A robot's turntable rises through the deck of its housing on this part, which joins the turning pulley to the turntable's head and surrounds the arm's drive. Heights count from the pulley's seat.

- Pulley: seat between diameters 88 and 116, inside a rim that rises 2 mm. Ten M5 screws on 97 mm go down through it into the bearing.
- Arm reducer, hung from the seat's plane: body 60, pilot 40, four M5 on 52 mm.
- Head: seat at 82, spigot 128, eight M6 on 140 mm, alternately 60° and 30° apart.
- Coupling: diameter 56, from 16 to 76. Its upper M6 clamp screw, at 68.5 and 19 mm beside the axis, is tightened from outside.
- Cables pass up between reducer and pulley.
- As the lift moves, a fixed ring of 154 mm bore passes heights 29 to 79. The gap must stay narrow and even, to keep dust down.
- Tilting moment: up to 100 N m, estimated.
- 120 a year.

Everything that this part meets is round and on one axis, so I turn it from 6061 bar as a cup and anodise it black. A plain outside of 152 mm leaves 1 mm to the fixed ring at every height of the lift, or 0.9 mm where a disc of foil tape covers the hole for the coupling's screw.

The wall is 12 mm thick because of its threads: an M6 on 140 mm has 3 mm of metal on either side. Strength would need far less, as 100 N m / 171,000 mm³ is 0.6 MPa.

The 10 mm floor takes the reducer from below and the bearing's screws from above. Its spigot sits on the pulley's inner seat, while the outer shoulder stays 0.3 mm clear of the rim, so the screws clamp one face only.

Under the floor, between the reducer's body and the pulley's 88 mm mouth, lies a ring 14 mm wide. Two cable holes of 13 mm fit into it. An 11 mm hole through the wall lets the coupling's screw and its key in. It lies at heights 63 to 74: left open, it breaks the 1 mm gap as the fixed ring passes, and with the lift higher it lets dust out of the cup above the ring. So I close it with a 20 mm disc of aluminium foil tape, 0.1 mm thick, stuck on with the lift up once the screw is tight. The disc laps some 4 mm onto the wall all round and leaves 0.9 mm to the ring. Whoever loosens the screw later peels it off and sticks on a new one.

The part in build123d (millimetres):

```python
"""Pedestal. z = 0 is the top of the pulley's rim, 2 mm above the pulley's seat."""

import math
from build123d import *

def polar(radius, angle, centre=(0, 0)):
    return (centre[0] + radius * math.cos(math.radians(angle)), centre[1] + radius * math.sin(math.radians(angle)))


def ring(diameter, count, start=0, centre=(0, 0)):
    return [polar(diameter / 2, start + 360 * k / count, centre) for k in range(count)]


def grid(firsts, seconds):
    return [(a, b) for a in firsts for b in seconds]


PITCH = {3: 0.5, 4: 0.7, 5: 0.8, 6: 1, 8: 1.25, 12: 1.75}
CLEARANCE = {3: 3.4, 4: 4.5, 5: 5.5, 6: 6.6, 8: 9}
COUNTERBORE = {3: 6.5, 4: 8, 5: 9.5, 6: 11}
WIDE_FIT = 0.12
FLAT_MOTOR = dict(length=67, shaft=14, out=30)
REACH_GEAR = dict(body=60, length=98, pilot=40, screws=ring(52, 4, 45), tap=5, shaft=14, out=35, key=5, motor=FLAT_MOTOR, ratio=59)
TURN_BEARING = dict(bore=80, outside=165, width=22, track=124, roller=8.8, inner=ring(97, 10, 18), outer=ring(148, 10, 24), tap=5)
CARRIAGE_Z = 170
CARRIAGE_T = 16
CARRIAGE_TOP = CARRIAGE_Z + CARRIAGE_T
TURN_PULLEY_Z = CARRIAGE_TOP + TURN_BEARING["width"]
TURN_PULLEY_H = 24
PEDESTAL_R, PEDESTAL_BORE_R, PEDESTAL_FLOOR, PEDESTAL_SPIGOT_R = 76, 64, 10, 58
PEDESTAL_Z = TURN_PULLEY_Z + TURN_PULLEY_H
PEDESTAL_PORTS, PORT_D = ring(74, 2), 13
HEAD_Z = 312
HEAD_SCREWS = ring(140, 4, 10) + ring(140, 4, 70)
FOLD = 38
COUPLING_L = 60
COUPLING_Z = PEDESTAL_Z + 14
COUPLING_SCREWS = grid([19], (7.5, COUPLING_L - 7.5))
HIGH = (Align.CENTER, Align.CENTER, Align.MAX)
CUT = Mode.SUBTRACT


def top(z, points=((0, 0),)):
    return [Pos(x, y, z) for x, y in points]


def under(z, points=((0, 0),)):
    return [Pos(x, y, z) * Rot(180, 0, 0) for x, y in points]


def back(y, points):
    return [Pos(x, y, z) * Rot(-90, 0, 0) for x, z in points]


def within(frame, places):
    return [frame * place for place in places]


def drill(places, d, depth):
    with Locations(*places):
        Cylinder(d / 2, depth, align=HIGH, mode=CUT)


def tap(places, m, depth, blind=True):
    drill(places, m, depth)
    if blind:
        drill(places, round(m - PITCH[m], 1), depth + 3 * PITCH[m])


def clear(places, m, depth, sunk=0):
    """Clearance holes, counterbored so deep if sunk."""
    drill(places, CLEARANCE[m], depth)
    if sunk:
        drill(places, COUNTERBORE[m], sunk)


def outline(points, plane=Plane.XY, radius=0):
    """A polygon's sketch. A third number rounds that corner; radius rounds the others."""
    flat = [p[:2] for p in points]
    turning = sum(a[0] * b[1] - b[0] * a[1] for a, b in zip(flat, flat[1:] + flat[:1]))
    with BuildSketch(plane) as sketch:
        Polygon(*(flat if turning > 0 else flat[::-1]), align=None)
        for x, y, *own in points:
            if r := own[0] if own else radius:
                fillet(sketch.vertices().sort_by_distance((x, y, 0))[0], r)
    return sketch.sketch


def turned(points):
    """Revolves a section of (radius, z) about z."""
    revolve(outline(points, Plane.XZ), Axis.Z)


height, spigot = HEAD_Z - PEDESTAL_Z, PEDESTAL_SPIGOT_R - WIDE_FIT / 2
with BuildPart() as pedestal:
    turned([(0, -2), (spigot, -2), (spigot, 0.3), (PEDESTAL_R, 0.3), (PEDESTAL_R, height), (PEDESTAL_BORE_R, height), (PEDESTAL_BORE_R, PEDESTAL_FLOOR - 2, 2), (0, PEDESTAL_FLOOR - 2)])
    drill(under(-2), REACH_GEAR["pilot"], PEDESTAL_FLOOR)
    clear(under(-2, REACH_GEAR["screws"] + TURN_BEARING["inner"]), 5, PEDESTAL_FLOOR)
    drill(under(-2, PEDESTAL_PORTS), PORT_D, PEDESTAL_FLOOR)
    tap(top(height, HEAD_SCREWS), 6, 15)
    drill(within(Pos(0, 0, COUPLING_Z - PEDESTAL_Z) * Rot(0, 0, -FOLD), back(PEDESTAL_R, COUPLING_SCREWS[1:])), COUNTERBORE[6], 20)  # to reach the coupling's upper screw; a disc of foil tape then covers it

result = pedestal.part
```
